We need the piece that carries the drone's canopy hinge at the nose. Take as datum the underside of the upper frame plate, midway between two M3 screws that come down through it 52 mm apart. The plate ends 9 mm ahead of them. Once the frame is closed, nobody can hold a nut underneath.

The hinge's fixed leaf lies level, its underside 17.85 mm below the datum. It has two M3 threads 44 mm apart, 32.3 mm ahead of the frame screws, and its screws come from below. The hinge pin is 12 mm further forward.

The canopy with its dome weighs about 1 kg. In a 3 g landing the hinge may take all of it, 30 N. Outdoor use, under the canopy's edge. 120 a year.

The hinge sits lower than the plate and ahead of it, so the natural shape is a Z: a flange under the plate, a web just beyond the plate's end, and a foot under the leaf. At 120 a year I cut it from sheet and bend it twice; milling would waste most of a block.

5052-H32 takes the bends, with an inner radius of one thickness, 1.52 mm. The bracket is 70 mm wide, so both screw pairs have metal outside them. With 30 N at the pin, 44 mm ahead of the frame screws, the section through their holes sees 30 x 44 / 23.7 mm³ = 56 MPa, well within this alloy.

The two upper holes are 4.2 mm, for clinch nuts, because the underside can't be reached later. The two in the foot are 3.4 mm clearance holes for the screws into the leaf. The sheet is anodised against the rain.

The model, in FreeCAD:

```python
"""Hinge bracket. The origin lies 195 mm behind the brief's datum and 23 mm below it. Z points up, and +Y points forward to the hinge."""

import math
import FreeCAD as App
import Part
from FreeCAD import Vector


def polar(radius, degrees):
    return radius * math.cos(math.radians(degrees)), radius * math.sin(math.radians(degrees))


def turned_by(points, degrees):
    c, s = polar(1, degrees)
    return [(x * c - y * s, x * s + y * c) for x, y in points]


CLEAR = {2.5: 2.9, 3: 3.4, 4: 4.5}
PLATE_T = 1.52
CLINCH_HOLE = 4.2
FRAME_GAP = 46
BRACKET_W = 70
BRACKET_FROM = 186
BRACKET_BOLT = 195
BRACKET_HOLES = (-26, 26)
BRACKET_WEB = 212
SHELL_T = 2
SEAM = 1
SPINE_ROWS = [(1, 82, 126, 240), (24, 80, 124, 238), (122, 55, 73, 140)]
NOSE_DRAFT = math.degrees(math.atan2(SPINE_ROWS[0][3] - SPINE_ROWS[1][3], SPINE_ROWS[1][0] - SPINE_ROWS[0][0]))
LEAF_T = 1.2
LEAF_HOLE = 12
LEAF_SCREWS = (-22, 22)
KNUCKLE_R = 2.7
KNUCKLE_Y, KNUCKLE_Z = (a + b for a, b in zip((SPINE_ROWS[0][3], SEAM), turned_by([(KNUCKLE_R - LEAF_T - SHELL_T, KNUCKLE_R)], NOSE_DRAFT)[0]))


def holes(shape, top, points, diameter, depth):
    """Cut holes down from the height top."""
    return shape.cut([Part.makeCylinder(diameter / 2, depth, Vector(x, y, top - depth)) for x, y in points])


def hinge_bracket_line():
    top, foot = (FRAME_GAP - PLATE_T) / 2, KNUCKLE_Z + KNUCKLE_R - LEAF_T - PLATE_T / 2
    return [(BRACKET_FROM, top), (BRACKET_WEB, top), (BRACKET_WEB, foot), (KNUCKLE_Y - 6, foot)]


def bracket(line):
    """A sheet along the corners of its middle line, bent with an inner radius of one thickness."""
    (start, top), (web, _), (_, foot), (end, _) = line
    t = PLATE_T / 2
    section = [
        (start, top + t), (web + t, top + t), (web + t, foot + t), (end, foot + t),
        (end, foot - t), (web - t, foot - t), (web - t, top - t), (start, top - t),
    ]
    points = [Vector(-BRACKET_W / 2, y, z) for y, z in section]
    sheet = Part.Face(Part.makePolygon(points + points[:1])).extrude(Vector(BRACKET_W, 0, 0))

    inner = [(web - t, top - t), (web + t, foot + t)]
    outer = [(web + t, top + t), (web - t, foot - t)]
    for corners, radius in ((inner, PLATE_T), (outer, 2 * PLATE_T)):
        edges = [e for e in sheet.Edges
                 if any(e.CenterOfMass.distanceToPoint(Vector(0, y, z)) < 0.001 for y, z in corners)]
        sheet = sheet.makeFillet(radius, edges)

    return holes(sheet, FRAME_GAP / 2, [(x, BRACKET_BOLT) for x in BRACKET_HOLES], CLINCH_HOLE, PLATE_T)


piece = bracket(hinge_bracket_line())
piece = holes(piece, 10, [(x, KNUCKLE_Y - LEAF_HOLE) for x in LEAF_SCREWS], CLEAR[3], 10)

result = piece
Part.show(result)
```
